Two plungers lift the mast of a pallet stacker, and this is one of them. Heights count from the top face of a 25 mm long bronze guide, which screws on below with an M24 x 1.5 thread. The plunger slides through a seal and a bush of 38 mm bore, over a 755 mm stroke. At 889 mm it carries the mast's head, a plate 40 mm thick with a 25 mm hole. The load is 15.5 kN, and 17.6 kN when the relief valve opens. At full lift the guide strikes the cylinder's head and may pull on the plunger with the same force. Dust settles on the bare length, and the seal must last for years. 800 are wanted a year.

Seal life asks for a hard, smooth surface, so C45 bar is ground and hard chromed 20 µm thick. It is ground to 37.94 mm, which leaves room for the chrome inside the 38 mm bush.

Buckling is no danger. Over 889 mm between pinned ends a 38 mm bar holds about 268 kN, fifteen times the relief load.

The top steps down to a 24.8 mm spigot, 40 mm long, that places the mast's head. The head rests on the shoulder round it: 17.6 kN on about 470 mm² is 38 MPa. An M10 thread in the spigot's end takes a screw and washer, which keep the head from lifting off.

Below the lower shoulder is the M24 x 1.5 thread, with a 21.5 mm groove for the tool to run out. A hard stop at full lift pulls 17.6 kN through that groove, or 48 MPa. Both ends are turned before grinding.

CAD program (FreeCAD, mm):

```python
"""Ram. From the guide's shoulder at z = 0 up to the mast head."""

import FreeCAD as App
import Part
from FreeCAD import Vector

PITCH = {3: 0.5, 4: 0.7, 5: 0.8, 6: 1, 8: 1.25, 10: 1.5, 12: 1.75, 16: 2}
HEAD_Z, HEAD_T = 1452, 40
SEAT_TIE_Z = 510
RAM_D = 38
FOOT_H = 20
FOOT_PLUG = 8
GUIDE_L = 25
TUBE_Z = SEAT_TIE_Z + FOOT_H
GUIDE_Z = TUBE_Z + FOOT_PLUG


def section(*points):
    """The half section of a round piece through (diameter, z); a third number chamfers that corner."""
    corners = [Vector(p[0] / 2, 0, p[1]) for p in points]
    path = []
    for k, (p, corner) in enumerate(zip(points, corners)):
        near = (corners[k - 1], corners[(k + 1) % len(corners)])
        path += [corner + (n - corner).normalize() * p[2] for n in near] if len(p) > 2 else [corner]
    return Part.Face(Part.makePolygon(path + path[:1]))


def blind_thread(d, depth, pitch=None):
    """What a drill and a tap take away, down from z = 0."""
    pitch = pitch or PITCH[d]
    core, bottom = round(d - pitch + 0.001, 1), -depth - 3 * pitch
    half = section((0, 0), (d, 0), (d, -depth), (core, -depth), (core, bottom), (0, bottom - 0.3 * core))
    return half.revolve(Vector(0, 0, 0), Vector(0, 0, 1), 360)


d, top = RAM_D - 0.06, HEAD_Z - GUIDE_Z - GUIDE_L
half = section((0, 2 - GUIDE_L), (24, 2 - GUIDE_L, 1), (24, -4), (21.5, -4), (21.5, 0), (d, 0, 1), (d, top, 1.5), (24.8, top), (24.8, top + HEAD_T, 1), (0, top + HEAD_T))
ram = half.revolve(Vector(0, 0, 0), Vector(0, 0, 1), 360)
ram = ram.cut(blind_thread(10, 20).translated(Vector(0, 0, top + HEAD_T)))

result = ram
Part.show(result)
```
